The direct drive that pans a drone's camera needs a housing that holds its 50 × 19 mm stator and upper bearing in line, sheds up to 16 W, and carries 200 N hanging from it at 2 g: a camera of up to 7 kg and about 3 kg of mount. Heights from the drive's lower face are: cover joint at 6 mm with a 49.96 mm pilot, stator from 9 to 28, a 17 × 30 × 7 mm bearing from 28.5 to 35.5, and a mounting plate with a 37 mm opening at 31. Cover and plate each take four M2.5 screws on a 27.5 mm radius, 30° either side of the line to a 25 mm tube that ends 38 mm from the axis and of its opposite; 60 are needed a year.

Stator and bearing must share one axis, so I turn the housing from 6061 and cut both seats in one chucking. Aluminium also carries the heat outward.

The drum is 62 mm across. That leaves 6 mm round the stator, enough for M2.5 threads 9 mm deep from each end. A shoulder at 28 mm sets the stator's height.

A 36 mm nose rises through the mounting plate to surround the bearing. Its lip, 27 mm in bore and 1.5 mm thick, rests on top of the outer ring. The camera's weight therefore hangs on solid metal: 200 N over π × 30 × 1.5 mm is 1.4 MPa in shear.

Seven fins, 1.5 mm thick with equal gaps, reach 70 mm across. They give their stretch of the drum about four times the surface of a plain one, and stay 3 mm clear of the tube.

CAD program (CadQuery, mm):

```python
"""Pan housing."""

import math
import cadquery as cq


def sin(degrees):
    return math.sin(math.radians(degrees))


def cos(degrees):
    return math.cos(math.radians(degrees))


M2_5 = 2.5
EDGE = 0.4
TUBE_CLAMP_H = 31
DRIVE_D, DRIVE_L, DRIVE_COVER, DRIVE_NOSE, DRIVE_NOSE_D = 62, TUBE_CLAMP_H, 6, 37, 36
DRIVE_SCREW_R = 27.5
DRIVE_SCREWS = [(DRIVE_SCREW_R * cos(a), DRIVE_SCREW_R * sin(a)) for a in (30, 150, 210, 330)]
RIB_PITCH, RIB_GAP = 3, 1.5
PAN_RIBS = (70, DRIVE_D, 9, 6)
BEARING = (17, 30, 7)
DRIVE_BEARINGS = (2, 28.5)
BEARING_LIP = 27
STATOR_D = 50
STATOR_Z = 9
STATOR_L = 19


def turn(profile):
    """Revolves a closed profile of (diameter, z) about z."""
    points = [(d / 2, z) for d, z in profile]
    return cq.Workplane("XZ").polyline(points).close().revolve(360, (0, 0), (0, 1))


def ribbed_housing(tip, root, first, count):
    seat, shoulder = DRIVE_BEARINGS[1], STATOR_Z + STATOR_L
    ribs = []
    for k in range(count + 1):
        high = first + k * RIB_PITCH
        low = high + RIB_GAP - RIB_PITCH
        ribs += [(root, low), (tip, low), (tip, high), (root, high)]
    body = turn([(STATOR_D + 1, DRIVE_COVER), (DRIVE_D, DRIVE_COVER), *ribs,
                 (DRIVE_D, DRIVE_L - EDGE), (DRIVE_D - 2 * EDGE, DRIVE_L),
                 (DRIVE_NOSE_D, DRIVE_L), (DRIVE_NOSE_D, DRIVE_NOSE),
                 (BEARING_LIP, DRIVE_NOSE), (BEARING_LIP, seat + BEARING[2]), (BEARING[1], seat + BEARING[2]), (BEARING[1], seat + EDGE),
                 (BEARING[1] + 2 * EDGE, seat),
                 (STATOR_D - 3, seat), (STATOR_D - 3, shoulder), (STATOR_D, shoulder), (STATOR_D, DRIVE_COVER + 0.5)])
    for z, depth in ((DRIVE_L, -9), (DRIVE_COVER, 9)):
        body = body.cut(
            cq.Workplane("XY", origin=(0, 0, z)).pushPoints(DRIVE_SCREWS).circle(M2_5 / 2).extrude(depth)
        )
    return body


result = ribbed_housing(*PAN_RIBS)
```
